Hung under a toy quadcopter, this box protects a Wi-Fi camera in 1 m falls and keeps its picture level. With y forward from the craft's centre and heights from the floor, it holds a board 19 mm wide, 0.8 mm thick, from y −12 to 26 with its underside at 11.5 mm, clamped up against two belly bosses at (−6.3, −8.8) and (6.3, 15) by 1.7 × 5 mm tapping screws with 3.2 mm heads; the battery bay above has its underside at 16 mm, and its front leans from y 26.1 there to 26.8 at the belly, 28 mm up. The belly ends at y 29 in the middle and about 32 at the box's sides, so a separate 1 mm lid covers the box ahead of the bay. A lens unit, 8.5 mm square and 4 mm deep with a 7.6 mm barrel, looks forward at height 18.4 with its block's front at y 34.6, and a round lens hood of 15.6 mm with a 13.4 mm spigot fits in front. The board gets warm, 6 mm must stay free below, and the yearly need is 100,000.

An open-topped tub moulded in ABS suits this: 22 mm wide, with 1 mm walls, 1.4 mm in front, and its floor 9 mm above the ground. Its rim is stepped, low under the battery bay and up to 26.8 mm in front of it, so the taller lens unit uses the space ahead of the bay. The lid is glued on this high part of the rim and stays 0.2 mm under the belly.

Two pads with sunk screw seats carry the board right under the belly's bosses. The same two screws therefore clamp the board and hang the housing. Two thin pads support the board across from them.

The lens unit drops in from above: its barrel through a 7.9 mm slot in the front wall, its square block into a cradle of posts, flanges and a sill. The square fit keeps the horizon level, and the gap between the flanges lets the flat cable out. A round seat in the front wall takes the hood. Five slots in the floor let out the board's heat.

The part in CadQuery (millimetres):

```python
"""Camera housing."""

import math
import cadquery as cq

WALL = 1.0
PIN_DRAFT = 0.6  # on bosses, ribs and bores
PLAY = 0.2  # between moulded pieces that slip together
BELLY_Z = 28
SCREW_CLEAR = 2.0
SCREW_WELL = 3.6
TOWER_D = 5.8
BAY_Z = 16
BAY_FRONT = 26.8
BAY_LEAN = 3.5
CAMERA_W, CAMERA_Z, CAMERA_TOP, CAMERA_FRONT, CAMERA_REAR = 22, 9, BELLY_Z - WALL - PLAY, 36.2, -13.5
LENS_Z, HOOD_D, HOOD_L, HOOD_SEAT_D = 18.4, 15.6, 4.3, 13.6
HOOD_Y = CAMERA_FRONT - 0.3
LENS_D, LENS_L, SENSOR_W, SENSOR_L = 7.6, 5.3, 8.5, 4
LENS_Y = HOOD_Y + HOOD_L - 0.3 - LENS_L  # the front of the sensor's square block
CRADLE_L, CRADLE_TOP, LENS_SLOT_W = 3, 21, LENS_D + 0.3  # the lens unit drops down a slot into a square cradle, which keeps the horizon level
CAMERA_BOARD_Z = 11.5
CAMERA_SCREWS, CAMERA_SEAT_Z = ((-6.3, -8.8), (6.3, 15)), CAMERA_BOARD_Z - 0.8


def slope(degrees):
    return math.tan(math.radians(degrees))


def post(at, d, tip, root, draft=PIN_DRAFT):
    """A round boss or core pin along Z, d across at its tip and wider toward its root."""
    length = abs(root - tip)
    return cq.Solid.makeCone(d / 2, d / 2 + length * slope(draft), length, cq.Vector(*at, tip), cq.Vector(0, 0, root - tip))


def rib(at, length, width, tip, root, draft=PIN_DRAFT):
    """A rib or a rectangular core along Z, length (X) by width (Y) at its tip and larger toward its root."""
    grow = 2 * abs(root - tip) * slope(draft)
    return (
        cq.Workplane("XY", origin=(*at, tip))
        .rect(length, width)
        .workplane(offset=root - tip)
        .rect(length + grow, width + grow)
        .loft(ruled=True)
        .val()
    )


def bay_y(y, z):
    """The ends of the battery bay lean in toward its floor."""
    return y - (BELLY_Z - z) * math.copysign(slope(BAY_LEAN), y)


def camera_tub(wall):
    """The camera's box at its full height; with a wall, the room inside it."""
    front = CAMERA_FRONT - 1.4 * wall
    sections = []
    for z in (CAMERA_Z + wall, CAMERA_TOP + 1 + wall):
        lean = (CAMERA_TOP - z) * slope(0.6)
        section = (
            cq.Sketch()
            .rect(CAMERA_W - 2 * (wall + lean), front - CAMERA_REAR - wall - 2 * lean)
            .vertices()
            .fillet(1.2 - wall)
            .reset()
        )
        sections.append(section.moved(cq.Location((0, (front + CAMERA_REAR + wall) / 2, z))))
    return cq.Workplane("XY").placeSketch(*sections).loft()


def below_belly():
    """All that lies under the camera housing's rim, which follows the battery bay."""
    nose = BAY_FRONT + 0.15
    points = [(-40, BAY_Z), (bay_y(nose, BAY_Z), BAY_Z), (bay_y(nose, CAMERA_TOP), CAMERA_TOP), (60, CAMERA_TOP), (60, -10), (-40, -10)]
    return cq.Workplane("YZ").polyline(points).close().extrude(40, both=True)


def lens_opening():
    """The hole and the shallow seat for the lens hood."""
    plane = cq.Workplane("XZ", origin=(0, HOOD_Y, LENS_Z))
    return plane.circle(HOOD_SEAT_D / 2).extrude(1.5).union(
        cq.Workplane("XZ", origin=(0, HOOD_Y, LENS_Z)).circle(HOOD_D / 2 + 0.1).extrude(-1)
    )


def lens_cradle():
    """A sill under the sensor's block, a post on each side and a flange behind each post; the flat cable leaves between the flanges."""
    back, half = LENS_Y - SENSOR_L - PLAY, SENSOR_W / 2 + 0.12
    posts = [rib((side * (half + WALL / 2), back + (CRADLE_L - WALL) / 2), WALL, CRADLE_L + WALL, CRADLE_TOP, CAMERA_Z) for side in (-1, 1)]
    flanges = [rib((side * (half - 0.1), back - WALL / 2 + 0.05), 2, WALL - 0.1, CRADLE_TOP - 1, CAMERA_Z) for side in (-1, 1)]
    return [*posts, *flanges, rib((0, back + CRADLE_L - WALL), 2 * half + WALL, WALL, LENS_Z - SENSOR_W / 2 - 0.05, CAMERA_Z)]


def camera_housing_forms():
    """The skin, the room inside, the pads under the board and the lens unit's cradle, the holes cored from inside, and the wells of the screws."""
    pads = [post(at, TOWER_D - 0.2, CAMERA_BOARD_Z, CAMERA_Z) for at in CAMERA_SCREWS] + [post((-x, y), 2, CAMERA_BOARD_Z, CAMERA_Z) for x, y in CAMERA_SCREWS]
    holes = [post(at, SCREW_CLEAR, CAMERA_SEAT_Z - 0.5, CAMERA_BOARD_Z + 1) for at in CAMERA_SCREWS]
    holes.append(rib((0, CAMERA_FRONT - 0.6), LENS_SLOT_W, 2, LENS_Z + LENS_SLOT_W / 2, CAMERA_TOP + 1, 2))
    wells = [post(at, SCREW_WELL - 0.1, CAMERA_SEAT_Z, CAMERA_Z - 1) for at in CAMERA_SCREWS]
    vents = [rib((0, y), 8, 1.2, CAMERA_Z + WALL + 0.5, CAMERA_Z - 1, 3) for y in (-3, 0, 3, 6, 9)]
    return camera_tub(0).intersect(below_belly()), camera_tub(WALL), pads + lens_cradle(), holes, wells + vents


skin, room, pads, holes, openings = camera_housing_forms()
housing = skin.cut(cq.Workplane(obj=room.val().cut(*pads)))
for core in holes + openings:
    housing = housing.cut(cq.Workplane(obj=core))
housing = housing.cut(lens_opening())

result = housing
```
